- Takes the drive for a robot's wrist-bend axis from a motor pinion to a hollow shaft, at 1:1.
- Pinion: module 1.5, 36 teeth, 54 mm from the shaft's axis. Its teeth lie between 111.5 and 122.5 mm from the elbow axis, the datum along the shaft.
- Hollow shaft: 24.98 mm diameter, starting at 112 mm, with a 2 × 2 × 8 mm key between 122 and 130 mm.
- Neighbouring wheels end at 106 mm and begin at 134 mm.
- Peak torque 1.7 N m, up to 5000 rpm, dipping in oil.
- For service, once the neighbouring wheels are out of the way, it must come off the shaft without a press.
- 300 a year.

Ratio and centre distance leave one answer for the teeth: 36 of module 1.5. At the peak they carry 1.7/0.027 = 63 N, about 11 MPa at the root, so strength isn't the issue. At 14 m/s accuracy is.

I therefore use 42CrMo4 bought quenched and tempered, and hob the teeth to finished size. No heat treatment follows that could distort them. The blank is turned, the keyway broached and the bore ground.

The teeth are 10 mm wide, one less than the pinion's, so a small error along the shaft costs no contact. A hub 8 mm long sits over the key. At 37 mm diameter its wall is 6 mm, enough thread for an M4 set screw, placed a quarter turn from the keyway. The wheel slides on, and loosening that one screw frees it. Its total length of 18 mm leaves 4 mm to the next wheel.

CAD program (FreeCAD, mm):

```python
"""Bend wheel. z = 0 is the hub's free end, 130 mm from the elbow axis, and z runs toward that axis: the teeth, at z = 8 to 18, lie 122 to 112 mm from it."""

import FreeCAD as App
import Part
from FreeCAD import Vector
from math import acos, cos, degrees, pi, radians, sin, tan


def polar(radius, angle):
    return radius * cos(radians(angle)), radius * sin(radians(angle))


lead_in = 0.5
KEYS = {2: (1.2, 1.0), 5: (3.0, 2.3), 6: (3.5, 2.8)}  # DIN 6885 A: depth in the shaft and in the hub
key_size = 2
wrist_module, gear_width = 1.5, 10
wrist_teeth = 36
tube_journal = 25


def turn(profile):
    """Revolves (radius, z) points about the z axis."""
    points = [Vector(radius, 0, z) for radius, z in profile]
    section = Part.Face(Part.makePolygon(points + points[:1]))
    return section.revolve(Vector(0, 0, 0), Vector(0, 0, 1), 360)


def half_tooth(radius, module, teeth, backlash):
    """Half the angle of a 20 degree involute tooth at that radius."""
    involute = lambda a: tan(a) - a
    base = module * teeth / 2 * cos(radians(20))
    return degrees((pi * module / 2 - backlash) / (module * teeth) + involute(radians(20)) - involute(acos(min(base / radius, 1))))


def spline(points):
    curve = Part.BSplineCurve()
    curve.interpolate(points)
    return curve.toShape()


def spur_outline(module, teeth, z, backlash):
    """Involute teeth, one of them on +x."""
    root, tip = module * (teeth / 2 - 1.25), module * (teeth / 2 + 1)
    radii = [root + (tip - root) * k / 6 for k in range(7)]
    flank = lambda k, side: [Vector(*polar(r, 360 * k / teeth + side * half_tooth(r, module, teeth, backlash)), z) for r in radii]
    edges = []
    for k in range(teeth):
        rising, falling = flank(k, -1), flank(k, 1)[::-1]
        following = flank((k + 1) % teeth, -1)
        edges += [
            spline(rising),
            Part.LineSegment(rising[-1], falling[0]).toShape(),
            spline(falling),
            Part.LineSegment(falling[-1], following[0]).toShape(),
        ]
    return Part.Face(Part.Wire(edges))


def keyway_top(shaft, width):
    return shaft / 2 + KEYS[width][1]


# Teeth from `low` to `high`; the hub runs from `hub_from` to the teeth
hub_from, low = 0, 8
high = low + gear_width
hub = 37
thinning = 0.05  # its half of the backlash
set_screw = 4

hole = tube_journal / 2

teeth = spur_outline(wrist_module, wrist_teeth, low, thinning).extrude(Vector(0, 0, high - low))
hub_body = turn([
    (0, hub_from),
    (hub / 2 - lead_in, hub_from),
    (hub / 2, hub_from + lead_in),
    (hub / 2, low),
    (0, low),
])
wheel = teeth.fuse(hub_body).removeSplitter()

bore = turn([
    (0, high),
    (hole + lead_in, high),
    (hole, high - lead_in),
    (hole, hub_from + lead_in),
    (hole + lead_in, hub_from),
    (0, hub_from),
])
wheel = wheel.cut(bore)

keyway = Part.makeBox(keyway_top(tube_journal, key_size), key_size, high - hub_from, Vector(0, -key_size / 2, hub_from))
wheel = wheel.cut(keyway)

screw_hole = Part.makeCylinder(set_screw / 2, hub / 2 - hole + 2, Vector(0, hole - 1, low / 2), Vector(0, 1, 0))
result = wheel.cut(screw_hole)

Part.show(result)
```
